The wavelength of our photometer depends on how truly this shaft turns a small grating, through 48 degrees.

Datum: the shaft's axis, z = 0 on top of the upper bearing's inner ring. Both bearings have an 8 mm bore and 5 mm length; the upper one goes from 0 down to -5, the lower from -19 to -24. The upper one's outer flange lies level with z 0 and must not be touched. Under the lower bearing come a 0.5 mm spring washer, then a lever 6 mm thick, locked by an M3 set screw from -y at z -27.5. A spring pulls the lever sideways with up to 4 N. Nothing may go below z -33.

On top, at z 5, the grating's bracket is held by two M3 screws at x ±8, y 2.5. It has a flat foot and must stand square to the axis. 3,000 a year.

Squareness and roundness decide here, so the piece is turned from one bar, with the head's face cut true to the bearing seat. I take stainless 303: it machines freely and won't rust in a damp lab.

The seat is 7.98 mm, a close slide in both 8 mm bores, for bonding. A collar of 10 mm diameter, 1 mm high, rests on the upper inner ring only, so that the wide head above never rubs on the outer flange. The head is 24 mm across and 4 mm thick, enough for the two M3 threads 8.4 mm from the axis, with 4 / 0.5 = 8 turns in each.

The lower end reaches z -31.5, just past the lever. A flat, 3.5 mm from the axis, faces -y there. The set screw bears on it squarely, which fixes the lever's angle, and any burr stays within the flat, so the lever still comes off.

CAD program (OpenSCAD, mm):

```openscad
// Grating shaft. The brief's z = 0, on top of the upper inner ring, is z = 69 here (FLOOR_Z + 1); x, y and the way up are the same.

$fn = 96;

GRATING = [20, 20, 6];
FLOOR_Z = 68;
MOUNT_Z = 74;
MOUNT_HOLES = [[-8, 8.5], [8, 8.5]];
SHAFT_D = 8;
SHAFT_END = 37.5;
ARM_Z = 38.5;
ARM_T = 6;

HEAD_D = 24;
HEAD_T = 4;
COLLAR_D = 10;
FLAT = 3.5;
SEAT_D = SHAFT_D - 0.02;
HEAD_HOLES = [for (p = MOUNT_HOLES) p - [0, GRATING[2]]];

r = SEAT_D / 2;
head = MOUNT_Z - HEAD_T;
eps = 0.01;

difference() {
    rotate_extrude()
        polygon([
            [0, SHAFT_END],
            [r - 0.5, SHAFT_END],
            [r, SHAFT_END + 0.5],
            [r, FLOOR_Z + 1],
            [COLLAR_D / 2, FLOOR_Z + 1],
            [COLLAR_D / 2, head],
            [HEAD_D / 2, head],
            [HEAD_D / 2, MOUNT_Z],
            [0, MOUNT_Z]
        ]);

    translate([-5, -5, SHAFT_END - eps])
        cube([10, 5 - FLAT, ARM_Z + ARM_T - 0.5 - SHAFT_END + eps]);

    // M3
    for (p = HEAD_HOLES)
        translate([p[0], p[1], head - eps])
            cylinder(d = 3, h = HEAD_T + 2 * eps);
}
```
